A rubber shaft seal in a small ball bearing needs a stiff core, to be moulded into it. The core keeps the seal flat while its inner edge flexes.

Datum is the shoulder in the outer ring against which the core rests. The shoulder starts at the ring's 44 mm bore. The seal's groove runs from the shoulder to 1 mm outward and is 46.2 mm across. Beyond it the core must pass a 45.4 mm land on its way in. The rubber lip runs on a 33.8 mm surface and needs free rubber between that and the core.

Grease pushes outward on the whole seal with about 12 N before it vents. Two seals go in each bearing: 400,000 cores a year.

The core is a flat washer of DC01, cut in one stroke by a compound die and phosphated so that the rubber bonds.

Its outside is 45.2 mm. That passes the 45.4 mm land with 0.1 mm a side and still laps the shoulder by 0.6 mm all round, so the seal cannot be pushed into the bearing.

The hole is 40 mm, which leaves 3.1 mm of radius down to the running surface for a flexible lip. At 0.3 mm thick, the washer takes less than a third of the 1 mm groove, and the rest is left for rubber.

The model, in OpenSCAD:

```openscad
// Seal plate.

$fn = 192;

LAND_D = 45.4;
// the plate just passes the land, and backs the rubber rim
PLATE_OD = LAND_D - 0.2;
PLATE_ID = 40;
PLATE_T = 0.3;
eps = 0.01;

module plate() {
    difference() {
        cylinder(d = PLATE_OD, h = PLATE_T);
        translate([0, 0, -eps])
            cylinder(d = PLATE_ID, h = PLATE_T + 2 * eps);
    }
}

plate();
```
